- Carries one motor phase, 380 A, from a power module to the cabinet's motor bar.
- Datum: module terminal plane y 0, rear positive; terminal row z 0, up positive; x 0 on the module's centre line.
- Module: two M6 terminals at x ±11, screwed from the rear.
- Current sensor centred at z 46.5, already fixed. Its window spans x ±20 and y -4 to 28; the bar goes in from above and should run near the middle.
- Moulded support: seat at y 9.9, two 5.5 mm screws at x ±20, z 98.5.
- Air baffle, already fixed: a 2 mm sheet centred at z 83.5. The bar passes its round-ended slot, which spans x ±21 and y 8.6 to 15.6.
- Motor bar: bolted on from the rear with M10 at z 126.5, face at y 13.3; the nut can't be held. Tightened to 45 Nm. A hand may pull the end rearwards with 150 N at z 136.5.
- 4,500 a year.

The sensor window decides the width. I take 36 mm, leaving 2 mm a side, and with 3.42 mm copper that is 123 mm², or 3.1 A/mm². A 30 degree crank lifts the bar 9.9 mm from the terminal plane to the support, which also brings it to the middle of the window.

Above the sensor the bar widens to 56 mm, so that two support screws fit 40 apart. They take the 45 Nm as 45 / 0.04 = 1,125 N each, and the module is spared it. The hand load bends the bar at these screws: 150 x 38 / (44 x 3.42² / 6) = 66 MPa, which copper bar bears.

The narrow end goes through the window first, so the wide head never has to pass. On the way, the crank takes up 3.42 / cos 30° + 2 x tan 30° = 5.1 mm of the baffle's 7 mm slot, and the head starts 4 mm above the baffle. An M10 nut is pressed into a 14 mm hole, 15 mm from the top edge. Laser cutting, two bends, deburring and nickel plating make the part.

CAD program (CadQuery, mm):

```python
"""Output bar. The brief's datum lies at x 0, y 166, z 658.5 here; the axes point the same way."""

from math import radians, tan
import cadquery as cq

T = 1.9
CU = 3.42
CLEAR = {4: 4.5, 4.8: 5.5, 5: 5.5, 5.5: 6, 6: 6.6, 10: 11}     # screw: its clearance hole
CLINCH = {4: (5.4, 7.9, 2, 0.9), 5: (6.4, 8.7, 2, 0.9), 6: (8.7, 11, 4, 0.9),   # PEM type S: hole, body, height, shank length
          8: (10.5, 12.7, 5.5, 1.4), 10: (14, 17.4, 7.5, 2.2), 12: (17, 20.6, 8.5, 3)}   # M10 keeps 13.5 from an edge, M12 16
HEIGHT = 770
SHORT = 25
TRAY_Y = 28
CAN_L = 130
CAN_POST = 6
CAN_SEAT_H = 2
CAN_Y = TRAY_Y + CAN_SEAT_H
BUS_Y = CAN_Y + CAN_L + CAN_POST                 # the plane of all terminals
TERMINAL_PITCH = 22
MODULE_H = 17
MODULE_Z = 590
TERMINAL_ROW = 68.5
SINK_Y = BUS_Y - MODULE_H
OUTPUT_W, OUTPUT_HEAD, OUTPUT_TOP, OUTPUT_Y = 36, 56, 800, SINK_Y + T + SHORT
OUTPUT_NUT_Z = OUTPUT_TOP - 15                   # for the motor bar's M10 bolt
ANCHOR_Z = 757
ANCHOR_BOSSES = [(s * 20, 0) for s in (1, -1)]


def slope(height, angle):
    return height * tan(radians(angle))


z = MODULE_Z + TERMINAL_ROW
low = z + 13                                     # the two bends, on the middle line
high = low + slope(OUTPUT_Y - BUS_Y, 60)
miter = slope(CU / 2, 15)

# The bent sheet, seen from the side
front = [(BUS_Y, z - 9), (BUS_Y, low + miter), (OUTPUT_Y, high + miter), (OUTPUT_Y, OUTPUT_TOP)]
back = [(BUS_Y + CU, z - 9), (BUS_Y + CU, low - miter), (OUTPUT_Y + CU, high - miter), (OUTPUT_Y + CU, OUTPUT_TOP)]
bar = (
    cq.Workplane("YZ")
    .workplane(offset=-OUTPUT_HEAD / 2)
    .polyline(front + back[::-1])
    .close()
    .extrude(OUTPUT_HEAD)
)
for corner, r in ((front[1], 2 * CU), (back[1], CU), (front[2], CU), (back[2], 2 * CU)):
    bar = bar.edges(cq.selectors.NearestToPointSelector((0, *corner))).fillet(r)

# Its outline, seen from the front
half = [(OUTPUT_W / 2, z - 9), (OUTPUT_W / 2, ANCHOR_Z - 10), (OUTPUT_HEAD / 2, ANCHOR_Z - 10), (OUTPUT_HEAD / 2, OUTPUT_TOP)]
outline = (
    cq.Workplane("XZ")
    .workplane(offset=-HEIGHT)
    .polyline(half + [(-x, h) for x, h in half[::-1]])
    .close()
    .extrude(HEIGHT)
    .edges("|Y").edges(">>Z[1]").fillet(2)
    .edges("|Y").edges(">Z").fillet(4)
)

result = (
    bar.intersect(outline)
    .copyWorkplane(cq.Workplane("XZ", origin=(0, BUS_Y, 0)))
    .pushPoints([(s * TERMINAL_PITCH / 2, z) for s in (1, -1)])
    .hole(CLEAR[6])
    .pushPoints([(x, ANCHOR_Z) for x, _ in ANCHOR_BOSSES])
    .hole(CLEAR[5.5])
    .pushPoints([(0, OUTPUT_NUT_Z)])
    .hole(CLINCH[10][0])
)
```
